The frame of a four-wheel mecanum robot holds four gearmotors and a deck. The datum is on the floor, midway between the wheels, with x forward.

- Axles are at x = ±80 and 32.5 mm high. The motors' faces bear at y = ±52.5, shafts outward.
- Each motor face is 25 mm across, with a 7 mm boss and two M3 threads 17 mm apart on a level line.
- Wheels have a 32.5 mm radius. Their inner faces are at y = ±60.5 and their middles at ±77.
- The deck lies at height 51.5, from x = -106 to 128 and 108 mm wide. Its M3 screws are at x = 98, -30 and -100, y = ±44.
- Motor leads pass up through 14 mm grommets at x = -14, y = ±39.
- A wheel may carry 10 N.
- The workshop cannot tumble long, limp pieces.
- Five a year.

Four motor faces have to stay in line, so one folded sheet does the whole frame. Laser cutting places all holes in the flat, and five folds make the top, the two sides, the tail and a sloped nose. No tool is needed at this volume.

The sheet is 1.5 mm 5052 aluminium, which bends at a 1.5 mm inside radius. A wheel's 10 N acts 24 mm from the side wall. Even if only 60 mm of the wall resists, that is 240 / 22.5 = 11 MPa. The outer faces lie at y = ±54, 6.5 mm from the wheels.

Each motor gets a 7.2 mm hole for its boss and two 3.4 mm screw holes. The sides end 16 mm above the floor and run forward to x = 136, past the nose. Open seams of 1.5 mm at the corners let the sides fold without meeting the ends. A hand that lifts the robot closes on the sheet's edges, and left square they could cut it. Since the piece cannot be tumbled, the rim, the cheeks and the corner seams get a 0.3 mm break on both faces, which leaves 0.9 mm of the edge flat. It is milled before folding, as no cutter enters the 1.5 mm seams afterwards. The short edges in the reliefs at the bends' ends are eased with a file. Anodising comes last.

The part in FreeCAD (millimetres):

```python
"""Mecanum chassis."""

import math
import FreeCAD as App
import Part
from FreeCAD import Vector

SHEET, BEND_R = 1.5, 1.5
M3_CLEAR = 3.4
GEARMOTOR_BOSS = 7
GEARMOTOR_HOLES = 17
M_AXLE_X = 80
M_HALF, M_TOP, M_SKIRT = 54, 51.5, 16  # chassis: half width, top face, lower edge
M_CHEEK, M_NOSE, M_BROW, M_TAIL = 136, 128, 113, -113  # nose and cheeks slope at 45 degrees from the brow
M_SIDE_SLOT, M_NOSE_SLOT = (8, 25, 10, 4), (38, 21.5, 6, 3.4)  # offset, height, length, width
M_EDGE_BREAK = 0.3  # on the rim, cheeks and corner seams, where a hand lifts it; the reliefs are eased with a file
M_DECK_SCREWS = [(x, y) for x in (98, -30, -100) for y in (44, -44)]
M_CABLE_HOLES, M_CABLE_HOLE_D = [(-14, 39), (-14, -39)], 14
MEC_R = 32.5
BOTH = (1, -1)


def outline(corners):
    """A face in the XZ plane through corners given as (point, radius)."""
    points = [p for p, r in corners]
    rounds = []
    for i, (p, r) in enumerate(corners):
        if not r:
            rounds.append((p, None, p))
            continue
        u = (points[i - 1] - p).normalize()
        v = (points[(i + 1) % len(points)] - p).normalize()
        half = u.getAngle(v) / 2
        middle = p + (u + v).normalize() * (r / math.sin(half) - r)
        rounds.append((p + u * (r / math.tan(half)), middle, p + v * (r / math.tan(half))))
    edges = []
    for i, (start, middle, end) in enumerate(rounds):
        edges.append(Part.LineSegment(rounds[i - 1][2], start).toShape())
        if middle is not None:
            edges.append(Part.Arc(start, middle, end).toShape())
    return Part.Face(Part.Wire(edges))


def folded(outer, t=SHEET, r=BEND_R):
    """The section of a bent sheet whose outer face runs clockwise through these corners."""
    points = [Vector(x, 0, z) for x, z in outer]
    along = [(b - a).normalize() for a, b in zip(points, points[1:])]
    normals = [Vector(d.z, 0, -d.x) for d in along]
    inner = [p + (m + n) * (t / (1 + m.dot(n))) for p, m, n in zip(points, normals[:1] + normals, normals + normals[-1:])]
    bends = len(points) - 2
    outer_corners = list(zip(points, [0] + [r + t] * bends + [0]))
    inner_corners = list(zip(inner, [0] + [r] * bends + [0]))
    return outline(inner_corners + outer_corners[::-1])


def slot(center, across, length, width):
    """An upright slot, with its width along the given direction."""
    side = across * (width / 2)
    up = Vector(0, 0, (length - width) / 2)
    tip = Vector(0, 0, length / 2)
    return Part.Face(Part.Wire([
        Part.LineSegment(center + side - up, center + side + up).toShape(),
        Part.Arc(center + side + up, center + tip, center - side + up).toShape(),
        Part.LineSegment(center - side + up, center - side - up).toShape(),
        Part.Arc(center - side - up, center - tip, center + side - up).toShape(),
    ]))


def gearmotor_face(x, z):
    """The boss and screw holes of a gearmotor, through both sides."""
    holes = [(0, GEARMOTOR_BOSS / 2 + 0.1)] + [(s * GEARMOTOR_HOLES / 2, M3_CLEAR / 2) for s in BOTH]
    return [Part.makeCylinder(r, 2 * M_HALF, Vector(x + dx, -M_HALF, z), Vector(0, 1, 0)) for dx, r in holes]


M_CHIN = M_TOP - (M_NOSE - M_BROW)
M_BEND = BEND_R + SHEET
M_RELIEF = M_TOP - M_BEND - 1  # the floor of the reliefs at the sides' corners
M_FLAT_X = (M_TAIL + M_BEND, M_BROW - M_BEND * math.tan(math.radians(22.5)))  # the top between its bends


def mecanum_side():
    """A side of the chassis below its bend."""
    top, relief = M_TOP - M_BEND, M_RELIEF
    corners = [(M_TAIL, M_SKIRT), (M_CHEEK, M_SKIRT), (M_CHEEK, M_TOP - M_CHEEK + M_BROW), (M_BROW + M_TOP - relief, relief), (M_FLAT_X[1], relief),
               (M_FLAT_X[1], top), (M_FLAT_X[0], top), (M_FLAT_X[0], relief), (M_TAIL, relief)]
    return outline([(Vector(x, 0, z), M_BEND if z <= M_CHIN else 0) for x, z in corners])


def mecanum_top_holes():
    holes = [(x, y, M3_CLEAR / 2) for x, y in M_DECK_SCREWS]
    holes += [(x, y, M_CABLE_HOLE_D / 2) for x, y in M_CABLE_HOLES]
    return [Part.makeCylinder(r, SHEET, Vector(x, y, M_TOP - SHEET)) for x, y, r in holes]


spine = [(M_TAIL, M_SKIRT), (M_TAIL, M_TOP), (M_BROW, M_TOP), (M_NOSE, M_CHIN), (M_NOSE, M_SKIRT)]
chassis = folded(spine).translated(Vector(0, M_BEND - M_HALF, 0)).extrude(Vector(0, 2 * (M_HALF - M_BEND), 0))
chassis = chassis.makeChamfer(M_EDGE_BREAK, [e for e in chassis.Edges if abs(e.CenterOfMass.y) > 1 or e.CenterOfMass.z < M_SKIRT + 0.01])
flat = Part.makeBox(M_FLAT_X[1] - M_FLAT_X[0], 2 * (M_HALF - M_BEND), SHEET, Vector(M_FLAT_X[0], M_BEND - M_HALF, M_TOP - SHEET))
parts = [flat]  # the top stays square where the sides' bends join it
for s in BOTH:
    y = s * (M_HALF - M_BEND)
    edge = Part.Face(Part.makePolygon([
        Vector(M_FLAT_X[0], y, M_TOP), Vector(M_FLAT_X[1], y, M_TOP),
        Vector(M_FLAT_X[1], y, M_TOP - SHEET), Vector(M_FLAT_X[0], y, M_TOP - SHEET),
        Vector(M_FLAT_X[0], y, M_TOP),
    ]))
    parts.append(edge.revolve(Vector(0, y, M_TOP - M_BEND), Vector(-s, 0, 0), 90))
    parts.append(mecanum_side().translated(Vector(0, s * (M_HALF - SHEET), 0)).extrude(Vector(0, s * SHEET, 0)))
chassis = chassis.multiFuse(parts).removeSplitter()

holes = mecanum_top_holes()
for s in BOTH:
    holes += gearmotor_face(s * M_AXLE_X, MEC_R)
    side_slot = slot(Vector(s * M_SIDE_SLOT[0], -M_HALF, M_SIDE_SLOT[1]), Vector(1, 0, 0), *M_SIDE_SLOT[2:])
    holes.append(side_slot.extrude(Vector(0, 2 * M_HALF, 0)))
    nose_slot = slot(Vector(M_NOSE, s * M_NOSE_SLOT[0], M_NOSE_SLOT[1]), Vector(0, 1, 0), *M_NOSE_SLOT[2:])
    holes.append(nose_slot.extrude(Vector(-SHEET, 0, 0)))
chassis = chassis.cut(holes)

# The sides' lower edges; the break runs on round their corners, up the tail and the cheeks
rim = [e for e in chassis.Edges
       if e.CenterOfMass.z < M_SKIRT + 0.01 and abs(e.CenterOfMass.y) > M_HALF - M_BEND and e.Length > 2 * SHEET]
chassis = chassis.makeChamfer(M_EDGE_BREAK, rim)

result = chassis
Part.show(result)
```
